This part is the magnetic circuit and housing of a round lifting electromagnet that hangs face down. It must pull 8450 N on thick ground plate with 900 ampere-turns. Heights are from the back, and x runs from the centre towards the connector. Two 3/8-16 UNC bolts enter the back at x = ±25.4 mm. The potted coil is a ring of 75.4 mm bore, 101 mm outside and 33.1 mm high, with 2.5 mm beside it for leads and at least 1.5 mm of epoxy over it. A connector enters radially at 25.4 mm height, with a 9 mm long 1/4-18 NPSM stub and a 17 mm gasket. Its earth lead ends in an M3 ring lug, 5.5 mm wide, which is screwed to bare steel from outside. Room: 140 mm diameter, 60 mm height, 4.3 kg. 200 are needed a year.

Flux sets the sizes. A 75 mm pole fits the coil, and a ring from 106 to 127 mm leaves the lead gap. For 8450 N they carry 1.5 and 1.7 T, within reach of mild steel S235. The 15 mm back carries about 1.9 T at the pole's root.

Cup and pole are one piece, because a joint would cost ampere-turns. The body is turned from a sawn slug, and the 35.8 mm deep groove is milled. No pattern or die is needed for 200 a year. The poles are ground in one plane.

A 0.5 mm deep ring groove in each wall, just above the coil, keys the epoxy, which has to hold the coil up. The port has a 19.05 mm spot face for the gasket.

The ring is too thin for the earth screw's blind hole, so an 8 mm wide pocket curves from a 6.5 mm lead hole down to the solid back. The M3 hole there is drilled 8 mm deep. The bolt holes have 28 mm of thread.

CAD program (build123d, mm):

```python
"""Body. Cup and centre pole in one piece, so that the flux crosses no joint."""

import math
from build123d import *

BODY_D = 127
BODY_H = 50.8
POLE_D = 75
BORE_D = 106
BACK_CHAMFER = 2
EDGE_BREAK = 0.3
BACK_T = 15  # steel behind the coil groove
KEY_W = 1.5  # a ring groove in each wall, just above the coil, keys the epoxy in
KEY_DEPTH = 0.5
MOUNT_SPACING = 50.8
MOUNT_D = 9.525
MOUNT_THREAD = 28  # depth
MOUNT_DRILL_D = 25.4 * 5 / 16
MOUNT_DRILL = 33
MOUNT_SINK_D = 10.5
DRILL_POINT = 140
PORT_Z = BODY_H / 2
PORT_D = 13.36
PORT_SINK_D = 13.8
SPOT_D = 19.05
SPOT_DEPTH = 1
POCKET_R = 16  # about the port
POCKET_W = 8  # its walls keep the lug from turning
POCKET_DEPTH = 5  # below the spot face
LEAD_HOLE_D = 6.5  # passes the crimped lug
LEAD_HOLE_L = 9.5
EARTH_ANGLE = -90
EARTH_D = 3
EARTH_THREAD = 6
EARTH_DRILL_D = 2.5
EARTH_DRILL = 8
EARTH_POINT = 118
CLEAR_D = 3.2
LUG_L = 9.8
LAYER_TURNS = 105
WIRE_D = 0.3  # the room of a turn; the wire is 0.277 over its enamel, and 0.284 at most
WASHER_T = 0.8
PIN_CIRCLE = 5
GROOVE_R = (POLE_D + BORE_D) / 4
SPOT_R = BODY_D / 2 - SPOT_DEPTH
WINDING_H = LAYER_TURNS * WIRE_D
TUBE_H = WINDING_H + 2 * WASHER_T
COIL_TOP = BACK_T + TUBE_H
KEY_Z = COIL_TOP
LEAD_HOLE_ANGLE = -math.degrees(math.asin(PIN_CIRCLE / 2 / POCKET_R))  # level with the earth pin
LUG_END_ANGLE = EARTH_ANGLE + 2 * math.degrees(math.asin(LUG_L / 2 / POCKET_R))
ON_BASE = (Align.CENTER, Align.CENTER, Align.MIN)
FROM_TOP = (Align.CENTER, Align.CENTER, Align.MAX)


def polar(radius, angle, z=0):
    return Vector(radius * math.cos(math.radians(angle)), radius * math.sin(math.radians(angle)), z)


PORT = Plane(origin=(SPOT_R, 0, PORT_Z), x_dir=(0, 1, 0), z_dir=(1, 0, 0))
MOUNTS = [(side * MOUNT_SPACING / 2, 0) for side in (-1, 1)]
POCKET = PORT.offset(-POCKET_DEPTH)
EARTH_AT, LEAD_HOLE_AT = polar(POCKET_R, EARTH_ANGLE), polar(POCKET_R, LEAD_HOLE_ANGLE)
LUG = Plane(origin=POCKET.from_local_coords(EARTH_AT), z_dir=POCKET.z_dir,
            x_dir=POCKET.from_local_coords(polar(POCKET_R, LUG_END_ANGLE)) - POCKET.from_local_coords(EARTH_AT))


def blind_thread(thread_d, thread_l, drill_d, drill_l, point, sink_d):
    """The room of a countersunk, blind tapped hole, along +Z from its mouth."""
    tip = drill_l + drill_d / 2 / math.tan(math.radians(point / 2))
    with BuildPart() as hole:
        with BuildSketch(Plane.XZ):
            Polygon((0, 0), (sink_d / 2, 0), (thread_d / 2, (sink_d - thread_d) / 2), (thread_d / 2, thread_l),
                    (drill_d / 2, thread_l), (drill_d / 2, drill_l), (0, tip), align=None)
        revolve(axis=Axis.Z)
    return hole.part


def earth_pocket():
    """The room of the pocket and of its lead hole."""
    with BuildPart() as pocket:
        with BuildSketch(POCKET):
            SlotArc(Edge.make_circle(POCKET_R, start_angle=EARTH_ANGLE, end_angle=LEAD_HOLE_ANGLE), POCKET_W)
        extrude(amount=POCKET_DEPTH + 2 * SPOT_DEPTH)
        with Locations(POCKET.location * Pos(LEAD_HOLE_AT)):
            Cylinder(LEAD_HOLE_D / 2, LEAD_HOLE_L, align=FROM_TOP)
            Cone(LEAD_HOLE_D / 2, LEAD_HOLE_D / 2 + EDGE_BREAK, EDGE_BREAK, align=FROM_TOP)
    return pocket.part


outer, bore, pole = BODY_D / 2, BORE_D / 2, POLE_D / 2
mount_hole = blind_thread(MOUNT_D, MOUNT_THREAD, MOUNT_DRILL_D, MOUNT_DRILL, DRILL_POINT, MOUNT_SINK_D)
earth_hole = blind_thread(EARTH_D, EARTH_THREAD, EARTH_DRILL_D, EARTH_DRILL, EARTH_POINT, CLEAR_D)
pocket = earth_pocket()
with BuildPart() as body:
    with BuildSketch(Plane.XZ) as section:
        Rectangle(outer, BODY_H, align=Align.MIN)
        chamfer(section.vertices().group_by(Axis.X)[-1].sort_by(Axis.Y)[0], BACK_CHAMFER)
        with Locations((pole, BACK_T)):
            Rectangle(bore - pole, BODY_H, align=Align.MIN, mode=Mode.SUBTRACT)
        chamfer(section.vertices().group_by(Axis.Y)[-1].sort_by(Axis.X)[1:], EDGE_BREAK)
        with Locations((pole - KEY_DEPTH, KEY_Z)):
            Rectangle(bore - pole + 2 * KEY_DEPTH, KEY_W, align=Align.MIN, mode=Mode.SUBTRACT)
    revolve(axis=Axis.Z)
    with Locations(*MOUNTS):
        add(mount_hole, mode=Mode.SUBTRACT)
    add(pocket, mode=Mode.SUBTRACT)
    with Locations(LUG):
        add(earth_hole, rotation=(180, 0, 0), mode=Mode.SUBTRACT)
    with Locations(PORT):
        Cylinder(SPOT_D / 2, 2 * SPOT_DEPTH, align=ON_BASE, mode=Mode.SUBTRACT)
        CounterSinkHole(PORT_D / 2, PORT_SINK_D / 2, depth=SPOT_R - GROOVE_R, counter_sink_angle=90)

result = body.part
```
